In a toy tank's gearbox, this gear takes its drive from a toothed wheel through a slipping clutch and passes it to the next gear. z runs from the motor plate's inner face.
- Fixed steel pin, diameter 3. Bush flanges at z 1.0 and 19.8 limit end play.
- The toothed wheel turns on this gear's hub in a 5.85 bore, up to z 3.65. Its hollow, radius 10, is open from there to z 5.5 and has 18 notches, 0.6 deep, with 32 degree flanks.
- Next gear: module 0.8, 36 teeth, shift -0.3, 20 mm away, z 6.3 to 8.8. Ratio 14:36.
- Carry 0.06 N m without slipping. Let go at about 0.1 N m, alike both ways, when a track is blocked.
- Up to 3,600 rpm, greased once.
- 40,000 a year.

Clutch and gear are one acetal moulding, since acetal springs back well and slides on both steel and nylon. There is then no separate spring to fit.

Two spokes carry two curved fingers each, one leading and one trailing, so the clutch slips alike in both directions. The fingers are 1.6 thick and 1.7 high. Their tips sit at 70 degrees either side of a spoke, which is a whole number of notches apart, so all four seat together. The tips reach a radius of 10.55 and must lift 0.55 to pass; the disc inside them leaves 1.35. Their flanks stand at 32 degrees, shallow enough that a leading finger does not lock itself. The slip torque is an estimate, to be tested.

The 14-tooth pinion follows directly above, with a shift of +0.3 to match its partner. A slim hub, 18.5 long with 0.15 of play at each end, keeps the gear upright on its pin. The bore is 3.1.

The model, in CadQuery:

```python
"""First gear."""

from math import acos, cos, degrees, pi, radians, sin, sqrt, tan
import cadquery as cq

GEAR_ROOM = 20.8
STAGES = [(0.6, 10, 45, 0.4), (0.8, 14, 36, 0.3), (0.8, 14, 36, 0.3), (1.0, 15, 25, 0.3)]  # module, pinion, wheel, shift
LAYERS = [(2.7, 5.5), (6.3, 8.8), (9.5, 13.3), (14.1, 19.6)]  # each stage's wheel, from the inner plate
BACKLASH = 0.12
GEAR_PIN_D = 3.0
BUSH_FLANGE = 1.0
GEAR_BORE, GEAR_HUB_R, GEAR_WEB, GEAR_FLOAT = GEAR_PIN_D + 0.1, 2.75, 1.7, 0.15
GEAR_ENDS = (BUSH_FLANGE + GEAR_FLOAT, GEAR_ROOM - BUSH_FLANGE - GEAR_FLOAT)
CLUTCH_R = 10.0
CLUTCH_BITE = 0.55
CLUTCH_FLANK = 32
FINGER_T = 1.6
FINGER_ANGLE = 70


def toward(point, length, angle):
    return point[0] + length * cos(radians(angle)), point[1] + length * sin(radians(angle))


def spun(points):
    """A half section as (radius, z), revolved about z."""
    return cq.Workplane("XZ").polyline(points).close().revolve(360, (0, 0, 0), (0, 1, 0))


def involute(module, teeth, shift, z):
    """A spur gear of 20 degrees with a tooth on +x."""
    pitch, pressure = module * teeth / 2, radians(20)
    base, tip, root = pitch * cos(pressure), pitch + module * (1 + shift), pitch - module * (1.25 - shift)
    roll = lambda r: sqrt(max(r * r / base ** 2 - 1, 0)) - acos(min(base / r, 1))
    half = lambda r: degrees((module * (pi / 2 + 2 * shift * tan(pressure)) - BACKLASH / 2) / (2 * pitch) + roll(pitch) - roll(r))
    radii = (root, pitch + module * shift, tip)
    sketch = cq.Workplane("XY", origin=(0, 0, z)).moveTo(*toward((0, 0), root, -half(root)))
    for k in range(teeth):
        rise, fall = ([toward((0, 0), r, 360 * k / teeth + way * half(r)) for r in radii] for way in (-1, 1))
        sketch = (
            sketch.threePointArc(rise[1], rise[2])
            .lineTo(*fall[2])
            .threePointArc(fall[1], fall[0])
        )
        if k < teeth - 1:
            sketch = sketch.lineTo(*toward((0, 0), root, 360 * (k + 1) / teeth - half(root)))
    return sketch.close()


def clutch_vee(reach, z):
    """A flank each way, shallow enough that a leading finger doesn't lock itself, with a flat crest at that radius."""
    foot = 0.15 + 1.3 / tan(radians(CLUTCH_FLANK))
    return (
        cq.Workplane("XY", origin=(0, 0, z))
        .polyline([(reach, -0.15), (reach, 0.15), (reach - 1.3, foot), (reach - 1.3, -foot)])
        .close()
    )


def clutch_fingers(z, height):
    """Two spokes with two springy fingers each, one leading and one trailing, so that the clutch slips alike both ways."""
    radius, span = CLUTCH_R - 0.25 - FINGER_T / 2, FINGER_ANGLE + 11
    inner, outer = radius - FINGER_T / 2, radius + FINGER_T / 2
    plane = cq.Workplane("XY", origin=(0, 0, z))
    arc = (
        plane.moveTo(*toward((0, 0), outer, -span))
        .threePointArc((outer, 0), toward((0, 0), outer, span))
        .threePointArc(toward(toward((0, 0), radius, span), FINGER_T / 2, span + 90), toward((0, 0), inner, span))
        .threePointArc((inner, 0), toward((0, 0), inner, -span))
        .threePointArc(toward(toward((0, 0), radius, -span), FINGER_T / 2, -span - 90), toward((0, 0), outer, -span))
        .close()
        .extrude(height)
    )
    vee = clutch_vee(CLUTCH_R + CLUTCH_BITE, z).extrude(height)
    body = plane.circle(CLUTCH_R - 3.2).extrude(height).union(plane.rect(2 * radius, 2).extrude(height))
    for spoke in (0, 180):
        body = body.union(arc.rotate((0, 0, 0), (0, 0, 1), spoke))
        for way in (-1, 1):
            body = body.union(vee.rotate((0, 0, 0), (0, 0, 1), spoke + way * FINGER_ANGLE))
    return body


next_module, pinion, _, next_shift = STAGES[1]
z1, z2, (foot, top) = LAYERS[0][1], min(LAYERS[1][1] + 0.2, GEAR_ENDS[1] - 0.2), GEAR_ENDS
web, bore, slope = z1 - GEAR_WEB, GEAR_BORE / 2, tan(radians(1))

hub = spun([
    (0, foot),
    (GEAR_HUB_R, foot),
    (GEAR_HUB_R + (web - foot) * slope, web),
    (GEAR_HUB_R + (top - z1) * slope, z1),
    (GEAR_HUB_R, top),
    (0, top),
])

result = (
    clutch_fingers(web, GEAR_WEB)
    .union(involute(next_module, pinion, next_shift, z1).extrude(z2 - z1))
    .union(hub)
    .cut(spun([(0, foot), (bore + 0.3, foot), (bore, foot + 0.3), (bore, top), (0, top)]))
)
```
